- Near half of a robot arm's elbow body; a far half closes on it at y = 0.
- Datum: elbow axis along y, this half toward −y, z up the arm, +x to the back; mm.
- Below: a 58 mm hub flange, face at z = −48.3. M2.5 screws come up through it at radius 26, at 210° and 300°. A 4 mm pin stands 4.5 above it at radius 25.5, −15°. The arm's lead comes up through the hub's 25 mm bore, to the servo and on to the forearm.
- The link below is 65 across and ends at z = −54.
- Servo, 45 x 25: front face at y = −16, 20 mm horn on the axis. Two M2 threads 29.5 below the axis, 20.5 apart, leaning 10° to the back.
- The forearm's cheek stands at y = −20. Its floor, a single arc, passes 35.5 from the axis on its centreline, 56 at 40 in front and 29.5 at 40 behind. It swings 113° forward, 75° back.
- Shares 2.9 N m at stall with the far half.
- 300 a year, painted like its neighbours.

A servo nest, a hub seat and a free-form skin in one piece point to powder printing, here in PA12 with 2.2 mm walls.

The flank lies at y = −19.5, half a millimetre from the cheek. It is 3.5 mm thick over the servo's face, with a 21.5 mm opening for the horn. Countersunk M2 screws grip 2.5 mm of it and centre the case. At stall, the two pairs in the two halves carry 2.9 / (2 × 0.0205) = 71 N a screw.

The front is drawn in to 23 mm at 24 mm below the axis. At the full 32.5 mm it would touch the forearm's floor when bent 113°.

The hub flange enters a recess 1.5 mm deep. Its screws go into heat-set inserts in 7.5 mm bosses, and the pin enters a 4.2 mm hole that sets the angle. A spigot on the single closing boss locates the far half.

The model, in build123d:

```python
"""Elbow near shell."""

import math
from collections import namedtuple
from functools import cache
from build123d import *

UPPER_ARM = 115.5
WALL = 2.2
PLAY = 0.2  # round what is laid into a printed pocket
SEAM = 0.5  # gap between links that move
RIM_RADIUS = 1.2
RIB = 2
FAR = 70  # reach of a cut that runs out of the piece
BOSS_D, SPIGOT_D, SPIGOT_H, SPIGOT_SLOT = 7.5, 4.2, 1.2, 0.6  # closing-screw bosses locate the half shells
SHELL_SCREW_SEAT, PILOT_D, PILOT_DEPTH, TAPPING_CLEAR, TAPPING_HEAD = 3, 1.7, 6, 2.4, 4.7
INSERT_HOLE_D, INSERT_HOLE = 3.4, 5.5  # as printed: 0.5 under the knurls
CLEAR = {2: 2.4, 2.5: 2.9, 3: 3.4, 4: 4.5, 5: 5.5}
SUNK_HEAD = {2: 4.48, 2.5: 5.6}  # countersunk screws centre what they hold, and leave it no play
CHAMFER = 0.3
MOUTH = 0.5
Servo = namedtuple("Servo", "length width height nose socket_x holes idler_face spline")
CHEEK_GAP = 40
HORN_POCKET = 1
HORN_FACE = 5
CASE_HOLES = [(29.5, -10.25), (29.5, 10.25)]
ELBOW_SERVO = Servo(45, 25, 32, 11, 19, CASE_HOLES, CHEEK_GAP + 2 * HORN_POCKET - HORN_FACE, 5.9)
CASE_CORNER = 3
CASE_SCREW_GRIP = 2.5
Horn = namedtuple("Horn", "d circle thread spline screw recess dowels")
HORN = Horn(20, 14, 2, 5.9, 3, 6.2, (45, 225))
HORN_AIR = 1.5  # on the diameter, where a horn passes a flank
Bearing = namedtuple("Bearing", "bore outside width ball count")
ARM_BEARING = Bearing(30, 42, 7, 3, 22)
BEARING_RISE = 8.5  # from the front face of the servo below the hub to the hub's bearing
LEAD_SLOT_W = 5
Hub = namedtuple("Hub", "bearing horn neck bore shoulder_d flange_d flange_z top circle angles thread tapped slot")
HUB_NECK = BEARING_RISE - HORN_FACE
HUB_RECESS = 1.5
ARM_HUB = Hub(ARM_BEARING, HORN, HUB_NECK, 25, 33, 58, 13.7, 16.2, 52, (30, 120, 210, 300), 2.5, False, (LEAD_SLOT_W, 10.5))
J3_FACE = 46
J4_TILT = 10
J3_STOP_AT = -15
STOP_PIN_RADIUS = 25.5
STOP_PIN_D = 4
STOP_PIN_TOP = 4.5
ZERO_LINE = (0.8, 0.6, 4)
ZERO_PIN_D = 2.1
J4_ZERO = (12, 17)
ARM_D, ARM_SEAM = 65, 61.5
LEDGE_SLANT = 7
ELBOW_ROWS = [(ARM_SEAM + SEAM - UPPER_ARM, -ARM_D / 2, ARM_D / 2, ARM_D / 2), (-46, -32, 33, 32.5), (-37, -29, 33, 32.5),
              (-24, -23, 33, 32.5), (-12, -25, 33, 32), (0, -28, 32, 31)]
ELBOW_DOME, ELBOW_LEDGE, ELBOW_SCOOP = 30.5, -36.5, 7
ELBOW_SCREWS, ELBOW_FLOOR_T, ELBOW_FLOOR_WAY = [(-8, 18.5)], 2.5, 36
LOOP_D = 32


def across(gap, tilt=0):
    """A servo that lies across its link, the horn toward the near cheek."""
    return Rot(0, -tilt, 0) * Plane((0, HORN_FACE - HORN_POCKET - gap / 2, 0), x_dir=(0, 0, -1), z_dir=(0, -1, 0)).location


J4_SEAT = across(CHEEK_GAP, J4_TILT)
ARM_HUB_Z = J3_FACE + HORN_FACE - UPPER_ARM
NEAR = Rot(90, 0, 0)
OVER = Rot(180, 0, 0)
HERE = Location()
CUT = Mode.SUBTRACT
UP = (Align.CENTER, Align.CENTER, Align.MIN)


def circle(d, angles=(0, 90, 180, 270)):
    return [(d / 2 * math.cos(math.radians(a)), d / 2 * math.sin(math.radians(a))) for a in angles]


def down(frame, places, z):
    """Screws that go in along -z."""
    return [frame * Pos(x, y, z) for x, y in places]


def up(frame, places, z):
    return [place * OVER for place in down(frame, places, z)]


def through_flanks(frame, servo):
    return down(frame, servo.holes, CASE_SCREW_GRIP) + up(frame, servo.holes, -servo.height - CASE_SCREW_GRIP)


def rods(d, z0, z1, places=((0, 0),), mode=Mode.ADD, frame=HERE):
    """Cylinders along z at places (x, y)."""
    with Locations(*[frame * Pos(x, y, (z0 + z1) / 2) for x, y in places]):
        Cylinder(d / 2, abs(z1 - z0), mode=mode)


def cross_rods(d, y0, y1, places=((0, 0),), mode=Mode.ADD):
    """Cylinders along y at places (x, z)."""
    with Locations(*[Pos(x, (y0 + y1) / 2, z) * NEAR for x, z in places]):
        Cylinder(d / 2, abs(y1 - y0), mode=mode)


def block(x, y, z, mode=Mode.ADD, frame=HERE):
    """A box between pairs of coordinates; a single number is a width about the middle."""
    spans = [(-v / 2, v / 2) if isinstance(v, (int, float)) else v for v in (x, y, z)]
    with Locations(frame * Pos(*[(a + b) / 2 for a, b in spans])):
        Box(*[abs(b - a) for a, b in spans], mode=mode)


def slab(x, y, z, corner, mode=Mode.ADD, frame=HERE):
    """A block whose upright corners are rounded."""
    (x0, x1), (y0, y1) = [(-v / 2, v / 2) if isinstance(v, (int, float)) else v for v in (x, y)]
    with BuildSketch(Plane(frame * Pos((x0 + x1) / 2, (y0 + y1) / 2, z[0]))) as outline:
        RectangleRounded(x1 - x0, y1 - y0, corner)
    extrude(outline.sketch, z[1] - z[0], mode=mode)


def sunk_holes(size, seats, depth, play=0):
    """Cuts countersunk holes, and the room over their heads."""
    with Locations(*[seat * Pos(0, 0, play) for seat in seats]):
        CounterSinkHole(CLEAR[size] / 2, SUNK_HEAD[size] / 2 + play, depth, 90)


def mouths(d, seats, size=MOUTH):
    """Chamfers holes whose mouths lie at seats."""
    with Locations(*[seat * Pos(0, 0, -size - PLAY) for seat in seats]):
        Cone(d / 2 - PLAY, d / 2 + 3 * size, 3 * size + PLAY, align=UP, mode=CUT)


def insert_holes(seats):
    with Locations(*[seat * OVER for seat in seats]):
        Cylinder(INSERT_HOLE_D / 2, INSERT_HOLE, align=UP, mode=CUT)
    mouths(INSERT_HOLE_D, seats, CHAMFER)


def zero_line(radius, seam, way):
    width, depth, length = ZERO_LINE
    block(width, (radius - depth, FAR), (seam - way, seam + way * length), CUT)


def section(z, front, back, half):
    turns = [math.radians(100 + 22.5 * k) for k in range(16)]
    points = [((front + back) / 2 + (back - front) / 2 * math.cos(t), half * math.sin(t), z) for t in turns]
    return Wire([Edge.make_spline(points, periodic=True, parameters=list(range(17)))])


def evened(rows, count=22):
    """Rows at even steps, closer at the open end, on curves through the given ones that never overshoot them."""
    steps = [math.hypot(b[0] - a[0], max(abs(v - u) for u, v in zip(a[1:], b[1:]))) for a, b in zip(rows, rows[1:])]
    rates = [[(v - u) / h for u, v in zip(a, b)] for a, b, h in zip(rows, rows[1:], steps)]
    slopes = [rates[0], *([2 * p * q / (p + q) if p * q > 0 else 0 for p, q in zip(a, b)] for a, b in zip(rates, rates[1:])), rates[-1]]
    for i in (0, 0.25, 0.6, *range(1, count)):
        s, k = i * sum(steps) / (count - 1), 0
        while k < len(steps) - 1 and s > steps[k]:
            s, k = s - steps[k], k + 1
        t, h = s / steps[k], steps[k]
        yield [(1 + 2 * t) * (1 - t) ** 2 * a + t * (1 - t) ** 2 * h * p + t * t * (3 - 2 * t) * b + t * t * (t - 1) * h * q
               for a, b, p, q in zip(rows[k], rows[k + 1], slopes[k], slopes[k + 1])]


def flowing(rows, dome, wall=0, lean=0):
    """A loft through oval rows that ends in a dome. With a wall it is the room inside, which runs past the open end."""
    way = math.copysign(1, dome)
    rows = [(z - way * (k == 0 and wall > 0), front + wall, back - wall, half - wall) for k, (z, front, back, half) in enumerate(rows)]
    z, front, back, half = rows[-1]
    for angle in range(12, 85, 12):
        size, rise = math.cos(math.radians(angle)), math.sin(math.radians(angle))
        middle, reach = (front + back) / 2 + lean * rise ** 2, (back - front) / 2 * size
        rows.append((z + (dome - way * wall) * rise, middle - reach, middle + reach, half * size))
    return Solid.make_loft([section(*row) for row in evened(rows)])


def flanks(gap, ledge, radius, wall=0):
    """Cuts both flat flanks of a body that lies between cheeks; each ends at a slanted ledge."""
    way = math.copysign(1, ledge)
    with BuildSketch(Plane(Pos(0, 0, ledge + way * wall) * Rot(0, way * LEDGE_SLANT, 0) * Plane.YZ.location)) as sides:
        with Locations(*[(side * (gap / 2 - SEAM - wall + FAR / 2), -way * FAR) for side in (-1, 1)]):
            RectangleRounded(FAR, 2 * FAR, radius + wall)
    extrude(sides.sketch, FAR, both=True, mode=CUT)


def servo_pads(servo, seat, horn):
    """Takes from a room the nest and the horn's collar on the near flank, and the two bosses on the far one."""
    rods(horn.d + HORN_AIR + 2 * RIB, -RIB, FAR, mode=CUT, frame=seat)
    slab((-servo.nose - RIB, servo.length - servo.nose + RIB), servo.width + 2 * RIB, (-RIB, FAR), CASE_CORNER + RIB, CUT, seat)
    rods(BOSS_D, -servo.height, -FAR, servo.holes, CUT, seat)


def servo_holes(servo, seat, horn, loop_d, gap, zero):
    """Cuts the pocket, the screw holes and the openings for horn, idler and gauge pin of a servo that lies across a body."""
    flank = HORN_FACE - HORN_POCKET - SEAM
    slab((-servo.nose - PLAY, servo.length - servo.nose + PLAY), servo.width + 2 * PLAY, (-servo.height, 0), CASE_CORNER, CUT, seat)
    sunk_holes(2, through_flanks(seat, servo), 10, PLAY / 2)
    mouths(SUNK_HEAD[2] + PLAY, down(seat, servo.holes, flank) + up(seat, servo.holes, flank + 2 * SEAM - gap), CHAMFER)
    rods(horn.d + HORN_AIR, -FAR, FAR, mode=CUT, frame=seat)
    rods(loop_d, -servo.height + 3, -FAR, mode=CUT, frame=seat)
    cross_rods(ZERO_PIN_D, 0, FAR, [zero], CUT)


def spigots(screws, y=0):
    """Spigots on a near piece's bosses enter the far piece, which the screws pass."""
    with BuildPart(mode=Mode.PRIVATE) as pegs:
        cross_rods(SPIGOT_D, y, y + SPIGOT_H, screws)
        chamfer(pegs.edges().group_by(Axis.Y)[-1], CHAMFER)
    add(pegs.part.solids())
    cross_rods(PILOT_D, y + SPIGOT_H, y + SPIGOT_H - PILOT_DEPTH, screws, CUT)


def spigot_holes(screws, y=0):
    """The first spigot locates the far piece, the second clocks it in a slot that points at the first, and any others stand free"""
    first_x, first_z = screws[0]
    for d, start, end in ((SPIGOT_D + PLAY, y, y + SPIGOT_H + PLAY), (TAPPING_CLEAR, y, FAR), (TAPPING_HEAD, y + SHELL_SCREW_SEAT, FAR)):
        with BuildSketch(Plane.XZ.offset(-end)) as holes:
            for k, (x, z) in enumerate(screws):
                with Locations((x, z)):
                    if k == 1:
                        SlotCenterToCenter(SPIGOT_SLOT, d, rotation=math.degrees(math.atan2(z - first_z, x - first_x)))
                    else:
                        Circle((d + SPIGOT_SLOT if k else d) / 2)
        extrude(holes.sketch, end - start, mode=CUT)


STOP_PIN_AT = circle(2 * STOP_PIN_RADIUS, [J3_STOP_AT])


@cache
def elbow_body():
    hub_top, inserts = ARM_HUB_Z + ARM_HUB.top, circle(ARM_HUB.circle, ARM_HUB.angles)
    with BuildPart() as room:
        add(flowing(ELBOW_ROWS, ELBOW_DOME, WALL))
        flanks(CHEEK_GAP, ELBOW_LEDGE, ELBOW_SCOOP, WALL)
        block(2 * FAR, 2 * FAR, (hub_top - HUB_RECESS, hub_top + ELBOW_FLOOR_T), CUT)
        rods(BOSS_D, hub_top, hub_top + INSERT_HOLE + 1.5, inserts, CUT)
        rods(BOSS_D + 1, hub_top, hub_top + INSERT_HOLE + 1.5, STOP_PIN_AT, CUT)
        servo_pads(ELBOW_SERVO, J4_SEAT, HORN)
        cross_rods(BOSS_D, -FAR, FAR, ELBOW_SCREWS, CUT)
    with BuildPart() as body:
        add(flowing(ELBOW_ROWS, ELBOW_DOME))
        flanks(CHEEK_GAP, ELBOW_LEDGE, ELBOW_SCOOP)
        fillet(body.edges(Select.NEW), RIM_RADIUS)
        add(room.part, mode=CUT)
        rods(ARM_HUB.flange_d + PLAY, hub_top - HUB_RECESS, hub_top, mode=CUT)
        rods(ELBOW_FLOOR_WAY, hub_top, hub_top + ELBOW_FLOOR_T, mode=CUT)
        insert_holes(up(HERE, inserts, hub_top))
        rods(STOP_PIN_D + PLAY, hub_top, hub_top + STOP_PIN_TOP + SEAM, STOP_PIN_AT, CUT)
        servo_holes(ELBOW_SERVO, J4_SEAT, HORN, LOOP_D, CHEEK_GAP, J4_ZERO)
        zero_line(ARM_D / 2, ELBOW_ROWS[0][0], 1)
    return body.part


whole = elbow_body()
screws = ELBOW_SCREWS
near = True

with BuildPart() as half:
    add(whole)
    split(bisect_by=Plane.XZ, keep=Keep.TOP if near else Keep.BOTTOM)
    (spigots if near else spigot_holes)(screws)

result = half.part
```
